Between piston and rod in a 40 mm cylinder sits a piece that keeps a brittle ring magnet, 38.5 × 30 × 2.5 mm, against the piston, where switches outside the cylinder can sense it. It is clamped with 5 kN between the piston's flat face and the rod's 15.94 mm shoulder, with a 9.94 mm spigot of 0.6 mm root radius passing through. On the rod side it also backs a rubber disc, 26 mm outside, 15.4 mm inside and 2 mm thick, which meets a fixed 30 mm nose with up to 1,005 N at the end of each closing stroke; 1,600 pieces a year are wanted.

The clamping force must bypass the magnet. A hub 29.8 mm across and 4 mm long carries it from piston to rod, while a 1.3 mm flange, 39 mm across, leaves 2.7 mm of room for the 2.5 mm magnet. The magnet is trapped but never squeezed.

I choose 6061-T6 because it is non-magnetic and leaves the field free to reach the switches. It is turned from bar, with hub and bore in one chucking and the disc's recess in the next.

The recess is 27 mm across and 1.2 mm deep. The rod stretches the disc to about 26.4 mm outside, so the recess gives the rubber 0.3 mm all round to bulge, and leaves 0.8 mm standing out. Under a hard blow the rubber fills the recess and stiffens, which limits the squeeze. The recess's floor is also the rod's seat, and its bore is chamfered 0.6 mm to clear the spigot's radius.

CAD program (FreeCAD, mm):

```python
"""Magnet holder. Traps the magnet against the piston and seats the closing damper. Origin: the face toward the rod."""

import FreeCAD as App
import Part
from FreeCAD import Vector

BREAK = 0.4  # broken edges and lead-ins
HOLDER_D, HOLDER_H, HOLDER_FLANGE = 39, 4, 1.3
MAGNET_BORE = 30
DAMPER_RECESS_D = 27
DAMPER_RECESS = 1.2
HOLDER_HUB_D = MAGNET_BORE - 0.2
SPIGOT_D = 10
SPIGOT_R = 0.6


def rims(part, d, *levels):
    """The circular edges of that diameter at those heights."""
    return [e for e in part.Edges if isinstance(e.Curve, Part.Circle) and abs(2 * e.Curve.Radius - d) < 1e-3 and any(abs(e.Curve.Center.z - z) < 1e-3 for z in levels)]


holder = Part.makeCylinder(HOLDER_D / 2, HOLDER_FLANGE)
holder = holder.fuse(Part.makeCylinder(HOLDER_HUB_D / 2, HOLDER_H)).removeSplitter()
holder = holder.cut(Part.makeCylinder(DAMPER_RECESS_D / 2, DAMPER_RECESS))
holder = holder.cut(Part.makeCylinder(SPIGOT_D / 2, HOLDER_H)).removeSplitter()
holder = holder.makeChamfer(BREAK, rims(holder, HOLDER_D, 0) + rims(holder, HOLDER_HUB_D, HOLDER_H))
holder = holder.makeChamfer(SPIGOT_R, rims(holder, SPIGOT_D, DAMPER_RECESS))

result = holder
Part.show(result)
```
